A palletizing arm stands on a frame that bridges a pallet conveyor. This part is one of the frame's four uprights. Heights are from the floor.

1. It stands on a floor plate whose top is at 20 mm. A closing cap lies on it, with its underside at 864 mm.
2. On the side toward the conveyor it meets a beam 200 mm wide and 150 mm high, with its top at 870 mm.
3. On a neighbouring side it meets a tie 150 mm wide and 200 mm high, with its middle at 410 mm.
4. The conveyor's frame runs 84 mm from the upright's axis.
5. It carries 23 kN down, and 3.2 kN sideways at the top when the arm stops hard. The top may give 0.3 mm.
6. Dry indoor use; 80 a year.

Stiffness decides this part. In 200 x 150 x 8 rectangular tube, 23 kN on about 5180 mm² is only 4.4 N/mm². Sideways, I take the upright as a post 844 mm long with a free top. Bent the weak way, 3.2 kN moves it about 0.17 mm. A 100 x 100 x 8 tube would move 0.8 mm and fail the limit.

The sides also match what they meet: the 200 mm side is as wide as the beam, and the 150 mm side as the tie. The tube's corners are rounded to 16 mm, though, which leaves flats of 168 and 118 mm. The side walls of beam and tie end over the roundings, where a gap opens from 2 to 16 mm across the wall, and a groove weld must fill it. The conveyor side lies 75 mm from the axis, 9 mm clear of the line.

S235 welds easily, and the load asks for nothing stronger. The piece is a straight saw cut at 844 mm with square ends and no holes, since floor plate, cap, beam and tie are all welded on.

CAD program (CadQuery, mm):

```python
"""Riser column. z = 0 is its foot, 20 mm above the floor."""

import cadquery as cq

RISER_TUBE = (200, 150, 8)
RISER_CAP = 6
FLOOR_PLATE = (1440, 550, 20)
RISER_HIGH = 870


def hollow_section(w, h, wall, length):
    """Cold-formed rectangular tube, EN 10219."""
    outer = cq.Workplane("XY").rect(w, h).extrude(length).edges("|Z").fillet(2 * wall)
    inner = (
        cq.Workplane("XY")
        .rect(w - 2 * wall, h - 2 * wall)
        .extrude(length)
        .edges("|Z")
        .fillet(wall)
    )
    return outer.cut(inner)


length = RISER_HIGH - FLOOR_PLATE[2] - RISER_CAP

result = hollow_section(*RISER_TUBE, length)
```
